- Closes the door side of a rim lock's case, carries the outer cylinder and guides the latch.
- Datum: x from the forend's outer face, y from the case's lower edge, z from its room face.
- Case inside: x 1.9–76.1, y 1.9–118.1, floor at z 1.9, bent up to the forend with an inside radius of 1; door at z 27.
- M3-tapped posts at (45, 48) and (45, 70.5), plain 6 mm pillars at (31, 6) and (59, 6); all end at z 24.48.
- Cylinder, 28.6 across, centred at (45, 28) on the door side; its M3 threads are at (35, 32.2) and (55, 32.2). A 17 mm cam boss turns at (45, 23.5).
- Latch stem: 2.28 thick at y 96.5, edge at z 21.23, to be guided between x 25 and 30.
- Keep clear: forend openings at y 20.6–59.4 and 86.9–106.1; 4.5 mm screws at (71.3, 8.1) and (71.3, 111.9).
- 400 N push on the cylinder; 60,000 a year.

One sheet can do all three jobs if its guides are bent out of it, so the cover is DC01 steel, 1.52 thick, from a progressive die and zinc plated.

- The sheet lies on posts and pillars, which surround the cylinder and take its push.
- Three legs, 22.2 long, fold down beside the bolt openings and stand in the forend's bend. Reliefs beside them free the bends.
- A stepped tab, 8.7 wide, drops 2.95 from a window and guides the stem with 0.3 play.
- Two lanced bridges rise 1 mm, level with the case's rim, so the door backs the sheet there.
- A 17.4 hole passes the cam boss. Notched corners pass the fixing screws.
- Countersinks are 5.8 across, not the usual 6.3. That leaves a 0.42 land instead of 0.17, and the screw heads stand 0.25 proud.

The part in FreeCAD (millimetres):

```python
"""Cover. x and y are the case's; z is from the sheet's inner face, which lies at z 24.48 in the case."""

from math import cos, radians, sin, tan
import FreeCAD as App
import Part
from FreeCAD import Vector

HEIGHT = 120
SHEET = 1.9
DEPTH = 27
BACKSET, PLUG_Y, POST_YS = 45, 23.5, (48, 70.5)
LATCH_Y = 96.5
GAP = 0.3
SCREW_HOLE = 3.6
COVER_SINK = 5.8  # the thin cover keeps a land under its countersinks
COVER_T, COVER_R = 1.52, 0.8
COVER_Z = DEPTH - 1 - COVER_T  # its inner face
COVER_LEFT, COVER_RIGHT, COVER_EDGE = 3, 75.4, 2.6
NOTCH_X, NOTCH_Y, NOTCH_R = 67.7, 12.3, 4.5  # corner notches for the fixing screws
LEG_X, LEG_ROOT, LEG_RELIEF = SHEET + GAP, 4.6, 2.2
LEGS = [(3.4, 12), (69, 80), (HEIGHT - 12, HEIGHT - 3.4)]
LEG_L = COVER_Z - 2.25  # the legs stand in the forend's bend
WINDOW_X, WINDOW_H = (19.5, 30.5), 16
TAB_W, TAB_END, TAB_ROOT, TAB_ANGLE, TAB_SLOPE, TAB_CORNER = 8.7, 25, 29.7, 60, 1.6, 0.8
TAB_ARC = (COVER_R + COVER_T / 2) * tan(radians(TAB_ANGLE / 2))
TAB_DROP = (TAB_SLOPE + 2 * TAB_ARC) * sin(radians(TAB_ANGLE))
TAB_RUN = (TAB_SLOPE + 2 * TAB_ARC) * cos(radians(TAB_ANGLE))
BRIDGE_L, BRIDGE_W, BRIDGE_H = 8, 4, 1  # a flat crest between ramps of 45 degrees
BRIDGES = [(BACKSET + side * 18.2, sum(POST_YS) / 2) for side in (-1, 1)]
CAM_HUB = 17
CAM_HOLE = CAM_HUB + 0.4
CYLINDER_SCREWS = [(-10, 8.7), (10, 8.7)]
COVER_OUTLINE = [
    (LEG_ROOT, COVER_EDGE, 0), (NOTCH_X, COVER_EDGE, 0.8), (NOTCH_X, NOTCH_Y, NOTCH_R), (COVER_RIGHT, NOTCH_Y, 0.8),
    (COVER_RIGHT, HEIGHT - NOTCH_Y, 0.8), (NOTCH_X, HEIGHT - NOTCH_Y, NOTCH_R), (NOTCH_X, HEIGHT - COVER_EDGE, 0.8),
    (LEG_ROOT, HEIGHT - COVER_EDGE, 0)]
for (leg_below, leg_above) in [(LEGS[1], LEGS[2]), (LEGS[0], LEGS[1])]:  # a lip with a relief at each end, between two legs
    lip_top, lip_bottom = leg_above[0] - LEG_RELIEF, leg_below[1] + LEG_RELIEF
    COVER_OUTLINE += [(LEG_ROOT, lip_top, 0.7), (COVER_LEFT, lip_top, 0.7), (COVER_LEFT, lip_bottom, 0.7), (LEG_ROOT, lip_bottom, 0.7)]
COVER_WINDOW = [
    (WINDOW_X[0], LATCH_Y - WINDOW_H / 2, 1), (WINDOW_X[1], LATCH_Y - WINDOW_H / 2, 1), (WINDOW_X[1], LATCH_Y - TAB_W / 2, 0.7),
    (TAB_ROOT, LATCH_Y - TAB_W / 2, 0), (TAB_ROOT, LATCH_Y + TAB_W / 2, 0), (WINDOW_X[1], LATCH_Y + TAB_W / 2, 0.7),
    (WINDOW_X[1], LATCH_Y + WINDOW_H / 2, 1), (WINDOW_X[0], LATCH_Y + WINDOW_H / 2, 1)]
CYLINDER_SCREW_HOLES = [(BACKSET + x, PLUG_Y + y) for x, y in CYLINDER_SCREWS]
POSTS = [(BACKSET, y) for y in POST_YS]


def prism(points, direction):
    """A closed polygon, extruded."""
    return Part.Face(Part.makePolygon(points + points[:1])).extrude(direction)


def plate(corners, thickness):
    """A plate from corners (x, y, radius)."""
    body = prism([Vector(x, y, 0) for x, y, _ in corners], Vector(0, 0, thickness))
    for x, y, radius in corners:
        if radius:
            middle = Vector(x, y, thickness / 2)
            edge = min(body.Edges, key=lambda e: e.CenterOfMass.distanceToPoint(middle))
            body = body.makeFillet(radius, [edge])
    return body


def fold(corners, low, high):
    """A bent sheet from the corners (x, z, radius) of its section, between two heights in y."""
    body = plate(corners, high - low)
    return body.rotated(Vector(0, 0, 0), Vector(1, 0, 0), 90).translated(Vector(0, high, 0))


def countersunk_hole(x, y, z, direction):
    """The cutter of a screw hole with a 90 degree countersink, from height z along direction."""
    start = Vector(x, y, z)
    hole = Part.makeCylinder(SCREW_HOLE / 2, COVER_T, start, direction)
    return hole.fuse(Part.makeCone(COVER_SINK / 2, 0, COVER_SINK / 2, start, direction))


cover = plate(COVER_OUTLINE, COVER_T)
cover = cover.cut(plate(COVER_WINDOW, COVER_T))
cover = cover.cut(Part.makeCylinder(CAM_HOLE / 2, COVER_T, Vector(BACKSET, PLUG_Y, 0)))

leg_section = [
    (LEG_ROOT, COVER_T, 0), (LEG_X, COVER_T, COVER_R + COVER_T), (LEG_X, -LEG_L, 0),
    (LEG_X + COVER_T, -LEG_L, 0), (LEG_X + COVER_T, 0, COVER_R), (LEG_ROOT, 0, 0)]
for low, high in LEGS:
    cover = cover.fuse(fold(leg_section, low, high))

# stepped tab over the latch stem
knee = TAB_ROOT - TAB_ARC
miter = COVER_T / 2 * tan(radians(TAB_ANGLE / 2))
tab_section = [
    (TAB_ROOT + 1, COVER_T, 0), (knee - miter, COVER_T, COVER_R + COVER_T),
    (knee - TAB_RUN - miter, COVER_T - TAB_DROP, COVER_R), (TAB_END, COVER_T - TAB_DROP, 0),
    (TAB_END, -TAB_DROP, 0), (knee - TAB_RUN + miter, -TAB_DROP, COVER_R + COVER_T),
    (knee + miter, 0, COVER_R), (TAB_ROOT + 1, 0, 0)]
tab = fold(tab_section, LATCH_Y - TAB_W / 2, LATCH_Y + TAB_W / 2)
tab_corners = [e for e in tab.Edges if e.BoundBox.XMax < TAB_END + 0.01 and e.BoundBox.ZLength > COVER_T / 2]
cover = cover.fuse(tab.makeFillet(TAB_CORNER, tab_corners))

# lanced bridges
bridge_section = [
    (-BRIDGE_L / 2, 0), (BRIDGE_L / 2, 0), (BRIDGE_L / 2 - BRIDGE_H, BRIDGE_H), (-BRIDGE_L / 2 + BRIDGE_H, BRIDGE_H)]
for x, y in BRIDGES:
    bridge = prism([Vector(x - BRIDGE_W / 2, y + along, z) for along, z in bridge_section], Vector(BRIDGE_W, 0, 0))
    cover = cover.fuse(bridge.translated(Vector(0, 0, COVER_T))).cut(bridge)

# countersunk holes: the posts from the outer face, the cylinder screws from the inner face
for x, y in POSTS:
    cover = cover.cut(countersunk_hole(x, y, COVER_T, Vector(0, 0, -1)))
for x, y in CYLINDER_SCREW_HOLES:
    cover = cover.cut(countersunk_hole(x, y, 0, Vector(0, 0, 1)))

result = cover.removeSplitter()
Part.show(result)
```
